We need a transparent front for a toy gearbox; children should see the train turn. Measure from the output axis on the seam, x right, y up, z forward.

The rear half is 83 x 37 mm at the seam, x -60 to 23, with stems 13 mm wide at x 0 and -26 down to a deck 29.5 mm below. Four screws, ST2.2 x 8, come from behind at x -55 and 18, y ±13.5, through recesses 4.6 mm wide and 1.2 mm deep that can locate this half.

Axles of 2 mm end at z 7, at (-33,0), (-23.4,6.3) and (-14.5,-1). Their gears' front faces are at z -0.5, 2.3 and 5.1. The 7.6 mm output shaft passes through with 32 N sideways; its gear's front face is at z 5.0. A crank hub turns beyond z 12.5.

The motor's face, at (-44.5,0), z -9, must be kept from moving forward. Its nose, pinion and shaft, up to 6.4 mm across, stand in front of that face and reach z 0.4. An 18.6 mm wheel turns close by at (-33,0), z -6.9 to -4.9. Yearly need: 60,000.

The front is a shallow shell in clear ABS, 7 mm deep with 1.5 mm walls, injection moulded and parted on the seam.

Its screw posts run 1.2 mm past the seam into the rear half's recesses. They line up the axle holes before any screw is driven, and carry the 1.8 mm pilots. Axle seats are blind and end 0.15 mm in front of each gear.

The output bore is 7.8 mm and 3.4 mm long, longer than the wall. Less its 0.3 mm lead-in, 3.1 mm carry the shaft, so 32 N gives only 1.4 MPa on it. Its inner end stands 0.1 mm from the output gear and serves as a thrust ring.

A tube reaching back to 0.1 mm from the motor's face stops it. Only the left half is there: the neighbouring wheel comes within 2.2 mm of the motor's axis and would cut through the right half. Hollow half stems continue down to the deck.

CAD program (CadQuery, mm):

```python
"""Gear case front."""

from math import acos, atan2, cos, degrees, hypot, radians, sin, tan
import cadquery as cq

THIN = 1.4  # walls of the stems
DRAFT = 0.6
PLAY, RUN = 0.15, 0.2  # play on each side of what turns, and across a gearbox journal
LEAD_IN = 0.3  # chamfer of bores and screw posts
PILOT_D = 1.8
CLEAR_D = 2.4
BOSS_D = 4.6
DECK = 28
PITCH = 13
PIVOT_Z = 72.5
PIVOT_TO_CRANK = 15
MODULE = 0.5
Z_PINION, Z_WHEEL, Z_OUTPUT = 10, 36, 48
WHEEL_T, PINION_T, OUTPUT_T, STAGE, OUTPUT_GAP = 2, 4.4, 3.8, 2.8, 0.5
FIRST_WHEEL_Z = -6.9
AXLE_D, AXLE_L, AXLE_Z, AXLE_BOSS_D = 2, 16, -9, 3.9
SHAFT_D = 7.6
MOTOR_X, MOTOR_Z, TRAIN_RISE = -44.5, -9, 33
OUTPUT_PLAY = 0.1
CASE_LEFT = -60
CASE_RIGHT = 23
CASE_H = 37
CASE_R = 5
CASE_T = 1.5
CASE_FRONT = 7
BEARING_OUT = 1.5
STEM_X = (0, -2 * PITCH)
STEM_W = 13
STEM_DEEP = 6
CASE_SCREWS = [(x, y * (CASE_H / 2 - CASE_R)) for x in (CASE_LEFT + CASE_R, CASE_RIGHT - CASE_R) for y in (-1, 1)]
SPIGOT = 1.2
CRANK_Z = PIVOT_Z - PIVOT_TO_CRANK
STEM_LOW = DECK - CRANK_Z
MOTOR_D = 20.1


def polar(radius, angle, centre=(0, 0)):
    return centre[0] + radius * cos(radians(angle)), centre[1] + radius * sin(radians(angle))


def bearing(a, b):
    return degrees(atan2(b[1] - a[1], b[0] - a[0]))


def slope(height, angle=DRAFT):
    return height * tan(radians(angle))


def pads(z, places, width, length=None):
    """Circles, or rectangles with a length, at those places on the level z."""
    points = cq.Workplane("XY", origin=(0, 0, z)).pushPoints(places)
    return points.circle(width / 2) if length is None else points.rect(width, length)


def pilots(part, z, places, depth):
    """Cuts holes for tapping screws, each with a lead-in."""
    return part.cut(pads(z, places, PILOT_D).extrude(depth, taper=DRAFT)).cut(
        pads(z, places, CLEAR_D).extrude(2 * LEAD_IN, taper=35)
    )


ORIGIN = [(0, 0)]
STAGE_CENTRES = MODULE * (Z_PINION + Z_WHEEL) / 2
OUTPUT_CENTRES = MODULE * (Z_PINION + Z_OUTPUT) / 2
MOTOR_AT = (MOTOR_X, 0)
AXLES = [polar(STAGE_CENTRES, 0, MOTOR_AT)]
AXLES.append(polar(STAGE_CENTRES, TRAIN_RISE, AXLES[0]))
SPAN = hypot(*AXLES[1])
SPREAD = degrees(acos((OUTPUT_CENTRES**2 + SPAN**2 - STAGE_CENTRES**2) / (2 * OUTPUT_CENTRES * SPAN)))
AXLES.append(polar(OUTPUT_CENTRES, bearing((0, 0), AXLES[1]) + SPREAD))
WHEEL_Z = [FIRST_WHEEL_Z + k * STAGE for k in range(3)]
OUTPUT_Z = WHEEL_Z[2] + WHEEL_T + OUTPUT_GAP
FRONT_IN = CASE_FRONT - CASE_T
CASE_MID, CASE_W = ((CASE_LEFT + CASE_RIGHT) / 2, 0), CASE_RIGHT - CASE_LEFT
OUTPUT_TOP = OUTPUT_Z + OUTPUT_T
THRUST_Z = OUTPUT_TOP + OUTPUT_PLAY


def case_half(depth):
    """A tray with two hollow stems under it, open at the seam; depth is negative for the rear one."""
    way = 1 if depth > 0 else -1
    stems = [(x, (STEM_LOW - CASE_H / 2) / 2) for x in STEM_X]
    height = -STEM_LOW - CASE_H / 2
    outline = cq.Sketch().rect(CASE_W, CASE_H).vertices().fillet(CASE_R)
    inside = cq.Sketch().rect(CASE_W - 2 * CASE_T, CASE_H - 2 * CASE_T).vertices().fillet(CASE_R - CASE_T)
    seam = cq.Workplane("XY", origin=(*CASE_MID, 0))
    return (
        seam.placeSketch(outline)
        .extrude(depth, taper=1)
        .faces(">Z" if way > 0 else "<Z")
        .edges()
        .fillet(1.8)
        .union(pads(0, [(x, y + 0.6) for x, y in stems], STEM_W, height + 1.2).extrude(way * STEM_DEEP, taper=DRAFT))
        .cut(cq.Workplane("XY", origin=(*CASE_MID, 0)).placeSketch(inside).extrude(depth - way * CASE_T, taper=1))
        .cut(
            pads(0, [(x, y + THIN / 2) for x, y in stems], STEM_W - 2 * THIN, height - THIN).extrude(
                way * (STEM_DEEP - THIN), taper=DRAFT
            )
        )
    )


seat = AXLE_Z + AXLE_L + 0.2
case = case_half(CASE_FRONT)

# screw posts, whose ends locate this half in the rear one's recesses
case = case.union(pads(FRONT_IN, CASE_SCREWS, BOSS_D).extrude(-FRONT_IN - SPIGOT, taper=DRAFT))
case = case.faces("<Z").edges().chamfer(LEAD_IN)
case = pilots(case, -SPIGOT, CASE_SCREWS, FRONT_IN + SPIGOT)

# axle seats
for at, z in zip(AXLES, WHEEL_Z):
    end = z + WHEEL_T + PINION_T + PLAY
    case = (
        case.union(pads(FRONT_IN, [at], AXLE_BOSS_D + 2 * slope(FRONT_IN - end)).extrude(end - FRONT_IN, taper=DRAFT))
        .union(pads(CASE_FRONT, [at], AXLE_BOSS_D + 0.6).extrude(BEARING_OUT))
        .cut(pads(end, [at], AXLE_D + 0.02 + 2 * slope(seat - end)).extrude(seat - end, taper=DRAFT))
        .cut(pads(end, [at], AXLE_D + 2 * LEAD_IN).extrude(2 * LEAD_IN, taper=45))
    )

# output bearing, with a thrust ring for the gear
bearing_l = CASE_FRONT + BEARING_OUT - THRUST_Z
case = (
    case.union(pads(THRUST_Z, ORIGIN, SHAFT_D + RUN + 2 * CASE_T).extrude(bearing_l))
    .cut(pads(THRUST_Z, ORIGIN, SHAFT_D + RUN).extrude(bearing_l))
    .cut(pads(THRUST_Z, ORIGIN, SHAFT_D + RUN + 2 * LEAD_IN).extrude(2 * LEAD_IN, taper=45))
)

# a half tube that keeps the motor from moving forward
tube_l = MOTOR_Z + 0.1 - FRONT_IN
tube = (
    pads(FRONT_IN, [MOTOR_AT], 2 * 6.6)
    .extrude(tube_l, taper=DRAFT)
    .cut(pads(FRONT_IN, [MOTOR_AT], 2 * (6.6 - CASE_T)).extrude(tube_l, taper=-DRAFT))
    .intersect(pads(FRONT_IN, [(MOTOR_X - MOTOR_D / 2, 0)], MOTOR_D, MOTOR_D).extrude(tube_l, taper=DRAFT))
)
case = case.union(tube)

result = case
```
